Two cables enter a motor's terminal box through a 3 mm rubber seal, which has a further 0.6 mm bead toward the box, round the box's opening, and this part presses the seal to the box, holds the cables' flanges and earths them. Heights count from the box's joint line: the box's end face is bare metal, spans -6 to 20 mm and is 62 mm wide, with M4 threads 7 mm up and 21.5 mm to each side, where the seal has slots of 6.6 x 10 mm; the cables, up to 10 mm thick, pass at ±9 mm, 8 mm up, and each flange has M3 screws 9 mm above and below its cable. The M4 screws are 10 mm long and need 4 mm in the box, the motor's body lies at -9 mm, and 12,000 are wanted a year.

If the screws pulled on rubber alone, the seal would bulge and the screws would work loose. Two bosses, 6.6 x 10 mm and 3 mm high, therefore reach through the seal's slots and stop on the box. Only the seal's bead is squeezed, by its 0.6 mm.

Die casting in A380 makes plate, bosses and cored screw holes in one piece. Only the bosses' ends are faced. They stay unpainted and carry the earth from the flange screws' threads into the box.

The plate is 3 mm thick. With the seal that makes 6 mm, so a 10 mm screw has its 4 mm in the box. The outline repeats the box's end and supports the seal to its edge.

The cable holes are 11.5 mm. The four M3 threads run right through, with a small countersink to start the screw. The upper pair has only about 1.5 mm of metal to the top edge, and less at the countersink, which is the plate's weak place if a flange screw is overtightened.

CAD program (CadQuery, mm):

```python
"""Entry plate. The stops' ends are milled and stay bare, so that the cables' flanges earth their screens."""

import math
import cadquery as cq

STOCK = 0.5  # on cast faces that are machined
STOP_BORE, STOP_DRAFT = 4.3, 2  # cast stops carry each M4 screw's load past its gasket, metal on metal
BOX_W = 62
LID_H = 20
SNOUT_LOW = -6
SNOUT_R = 3
ENTRY_T = 3
ENTRY_UP = 7
ENTRY_SCREW_Y = 21.5
CABLE_Y, CABLE_UP, CABLE_D, GRIP_M, GRIP_PITCH = 9, 8, 11.5, 3, 18  # cable holes, and the threads for each cable's flange
GRIP_SINK_D, ENTRY_EDGE = 4.2, 0.5
ENTRY_STOP_W, ENTRY_STOP_H = 6.6, 10


def slope(degrees):
    return math.tan(math.radians(degrees))


def both_flanks(half):
    """A section from its corners on the +x side."""
    return half + [(-x, y) for x, y in reversed(half)]


def cored(d, length, angle):
    """A cast hole from z = 0 up, which widens by its draft."""
    return cq.Solid.makeCone(d / 2, d / 2 + length * slope(angle), length)


ENTRY_SCREWS = [(s * ENTRY_SCREW_Y, ENTRY_UP) for s in (1, -1)]


def entry_outline():
    """The end of the box's lid (its snout), which seal and plate repeat; x across the box, y up from the lid's underside, which is the box's joint line."""
    side, lean = BOX_W / 2, slope(1)
    right = [(side + SNOUT_LOW * lean, SNOUT_LOW), (side, 0), (side - LID_H * lean, LID_H)]
    points = both_flanks(right)
    return cq.Sketch().polygon(points + points[:1]).vertices("<Y or >Y").fillet(SNOUT_R).reset()


def entry_slab():
    """The plate with its cable holes; z = 0 is the side toward the lid."""
    cable_hole = cored(CABLE_D, ENTRY_T, 3)
    cable_holes = (
        cq.Workplane("XY")
        .pushPoints([(CABLE_Y, CABLE_UP), (-CABLE_Y, CABLE_UP)])
        .eachpoint(lambda loc: cable_hole.moved(loc), True)
    )
    return (
        cq.Workplane("XY")
        .placeSketch(entry_outline())
        .extrude(ENTRY_T, taper=3)
        .faces(">Z")
        .edges()
        .fillet(ENTRY_EDGE)
        .cut(cable_holes)
    )


def entry_stops():
    """The bosses that reach from the plate through the seal to the lid, from z = 0 down."""
    return (
        cq.Workplane("XY")
        .pushPoints(ENTRY_SCREWS)
        .slot2D(ENTRY_STOP_H, ENTRY_STOP_W, 90)
        .extrude(-ENTRY_T, taper=STOP_DRAFT)
    )


# the cores start at the stops' cast ends, below the milled ones
stop_bore = cored(STOP_BORE, 2 * ENTRY_T + STOCK, STOP_DRAFT)
stop_bores = (
    cq.Workplane("XY", origin=(0, 0, -ENTRY_T - STOCK))
    .pushPoints(ENTRY_SCREWS)
    .eachpoint(lambda loc: stop_bore.moved(loc), True)
)

plate = entry_slab().union(entry_stops()).cut(stop_bores)

result = (
    plate.copyWorkplane(cq.Workplane("XY", origin=(0, CABLE_UP, ENTRY_T)))
    .rarray(2 * CABLE_Y, GRIP_PITCH, 2, 2)
    .cskHole(GRIP_M, GRIP_SINK_D, 90)
)
```
